This is the right-hand side frame of a bench sausage stuffer. It ties the cylinder's supports to the gear head above. Datum: base deck z = 0, cylinder axis y = 0 (rear positive), inner face x = 0 (outward positive).

Interfaces:
- Base: two M8 bolts at x = 18, y = ±36.
- M10 cylinder studs at y = 0, z = 133 and 282.
- M8 gear-head bolts at y = -6, z = 371 and 450.
- M5 cover screws at y = ±41, z = 372 and 458.
- Two 14 mm shafts pass through at (y 18, z 420) and (y -1.9, z 388.2).
- The covers' top is at z = 470; finish level with it.

Pressing puts 2.15 kN between the lower stud and the two gear-head bolts, in the plane of the part. The inner face must be flat. Above the foot, stay within x = 15, because the crank arm sweeps past, and within 120 mm front to back. Hands and wet cloths run along the edges. 3,000 a year.

The main load is a pull in the part's own plane, so flat sheet suits it: 304, 2 mm, laser-cut with all its holes. Each M8 gear-head bolt bears 1,075 N on 8 x 2 mm, or 67 MPa.

The foot is folded outward on the brake, which keeps the inner face clear for the cylinder. It is 32 mm wide and 102 mm long, with its two 9 mm holes 18 mm from the inner face.

A plain 470 mm sheet would be whippy and sharp. Both long edges are therefore curled outward in a half round of 3 mm inside radius. That makes the part 106 mm wide and only 10 mm deep above the foot, inside the crank's sweep. The curls start 4 mm above the deck, clear of the foot's bend.

The holes are 10.5 mm for the studs, 9 mm for M8, 5.5 mm for M5 and 16 mm for the shafts, which run in their own bearings and must not touch the sheet.

CAD program (CadQuery, mm):

```python
"""Right upright."""

from math import cos, radians, sin, sqrt
import cadquery as cq

UPRIGHT_T = 2
UPRIGHT_H = 470
WEB_W = 96
CURL_R = 3
FLANGE_L, FLANGE_W, FLANGE_BOLT, FLANGE_PITCH = 32, 102, 18, 72
LOWER_STUD, UPPER_STUD, FAST_H = 133, 282, 420
BOLT_Y, BOLT_ZS = -6, (30, -49)  # seat bolts, from the fast shaft's height
SHAFT_HOLE = 16
M5_HOLE = 5.5
M8_HOLE = 9
M10_HOLE = 10.5
COVER_H = 113
SCREW_Y = 41
SCREW_ZS = (15, 101)
SLOW_PINION = (1.25, 13, 0.4)
WHEEL = (1.25, 47, -0.4)
FAST_Y, SLOW_ANGLE = 18, 238
CENTRES = WHEEL[0] * (WHEEL[1] + SLOW_PINION[1]) / 2
SLOW_Y, SLOW_DZ = FAST_Y + CENTRES * cos(radians(SLOW_ANGLE)), CENTRES * sin(radians(SLOW_ANGLE))
SIDES = (1, -1)


def upright_holes(side):
    """(y, z, diameter) of the holes in an upright's web; only the right one passes the shafts."""
    holes = [(0, z, M10_HOLE) for z in (LOWER_STUD, UPPER_STUD)] + [(BOLT_Y, FAST_H + z, M8_HOLE) for z in BOLT_ZS]
    holes += [(s * SCREW_Y, UPRIGHT_H - COVER_H + z, M5_HOLE) for s in SIDES for z in SCREW_ZS]
    return holes + [(FAST_Y, FAST_H, SHAFT_HOLE), (SLOW_Y, FAST_H + SLOW_DZ, SHAFT_HOLE)] * (side > 0)


side = 1

t = UPRIGHT_T
outer_mid = 2 * t - 2 * t * sqrt(0.5)  # middles of the bend's arcs, in x and z
inner_mid = 2 * t - t * sqrt(0.5)
upright = (
    cq.Workplane("XZ")
    .moveTo(0, UPRIGHT_H)
    .lineTo(0, 2 * t)
    .threePointArc((outer_mid, outer_mid), (2 * t, 0))
    .lineTo(2 * t, t)
    .threePointArc((inner_mid, inner_mid), (t, 2 * t))
    .lineTo(t, UPRIGHT_H)
    .close()
    .extrude(WEB_W / 2, both=True)
)

# curled edges
curls = (
    cq.Workplane("XY", origin=(0, 0, 2 * t))
    .pushPoints([(t + CURL_R, s * WEB_W / 2) for s in SIDES])
    .circle(CURL_R + t)
    .circle(CURL_R)
    .extrude(UPRIGHT_H - 2 * t)
    .cut(cq.Workplane("XY").box(FLANGE_L, WEB_W, 2 * UPRIGHT_H, centered=(True, True, False)))
)

# foot flange
foot = (
    cq.Workplane("XY", origin=(2 * t, 0, 0))
    .box(FLANGE_L - 2 * t, FLANGE_W, t, centered=(False, True, False))
    .edges("|Z and >X")
    .fillet(t)
    .cut(
        cq.Workplane("XY")
        .pushPoints([(FLANGE_BOLT, s * FLANGE_PITCH / 2) for s in SIDES])
        .circle(M8_HOLE / 2)
        .extrude(t)
    )
)

upright = upright.union(curls).union(foot)
for y, z, d in upright_holes(side):
    upright = upright.cut(cq.Workplane("YZ").moveTo(y, z).circle(d / 2).extrude(t))

result = upright
```
